A plastic power connector closes a port in the wall of a sealed, die-cast electronics housing that stands outdoors. We need the seal between the connector's flange and the housing.

- Datum: centre of the port, on the machined seat. The port is 56 × 102 mm with 6 mm corners.
- The flange is 86 × 116 mm with 6 mm corners, and the seal may not stick out beyond it.
- Four M4 screws stand at x ±35.5, y ±36 mm. Their threads run through the wall into the sealed chamber; washers seal their heads.
- Round each screw the flange has a collar, 7.4 mm across and 1.5 mm high, which lands on the seat and sets the gap.
- The joint must reach IP66 at −25 to 55 °C and stay closed for the housing's life.
- 4,000 housings a year, with one seal in each.

With the collars down on the seat, the gap is 1.5 mm. A 2 mm sheet would then be squeezed by 0.5 / 2 = 25%, however hard the screws are driven, because the collars take their force.

Solid silicone can't be squeezed that far here. Rubber hardly changes its volume, and a strip 15 mm wide and 2 mm thick has little room to bulge. Its shape factor is 15 / (2 × 2) = 3.75, which lifts a modulus of 1.7 MPa (40 Shore A) to 4/3 × 1.7 × (1 + 3.75²) = 34 MPa. At 25% that is 8.5 MPa, or 28 kN over the 3,280 mm² of the two sides. Four M4 screws in A2-70 reach their proof load at about 16 kN together, and the plastic flange bows well before that, so the collars would not land.

The seal is therefore closed-cell silicone sponge of medium firmness, 3 mm thick. The collars squeeze it by 1.5 / 3 = 50%. It pushes back with about 0.15 MPa, which is 0.6 kN over the whole 4,060 mm², or 150 N a screw. Sponge of 2 mm would be too thin: a sheet that comes 0.3 mm under size would keep only 0.2 / 1.7 = 12% of squeeze. Silicone sponge also keeps its spring in the cold and takes little permanent set.

The outline follows the flange and the opening follows the port, so the seal uses all the land there is: 15 mm along the sides and 7 mm at the ends. The screw holes are the narrow places. At 8 mm they clear the collars by 0.3 mm a side, and leave 3.5 mm of silicone towards the port and 3.5 mm towards the outside. The outer strip is the one that keeps water out, as the threads open into the chamber.

Everything is one flat outline of constant thickness, so it is die cut from sheet and needs no mould.

CAD program (CadQuery, mm):

```python
"""Connector gasket."""

import cadquery as cq


def four(a, b):
    return [(i * a, j * b) for i in (-1, 1) for j in (-1, 1)]


FLANGE_W = 86
FLANGE_L = 116
FLANGE_SCREWS = four(35.5, 36)
GASKET_T = 3  # closed-cell silicone sponge, drawn free; the collars stop the squeeze at 1.5
PORT_W = 56
PORT_L = 102
PORT_R = 6


def block(width, length, corner, height):
    return (
        cq.Workplane("XY")
        .rect(width, length)
        .extrude(height)
        .edges("|Z")
        .fillet(corner)
    )


thickness = GASKET_T

result = (
    block(FLANGE_W, FLANGE_L, 6, thickness)
    .cut(block(PORT_W, PORT_L, PORT_R, thickness))
    .cut(cq.Workplane("XY").pushPoints(FLANGE_SCREWS).circle(8 / 2).extrude(thickness))
)
```
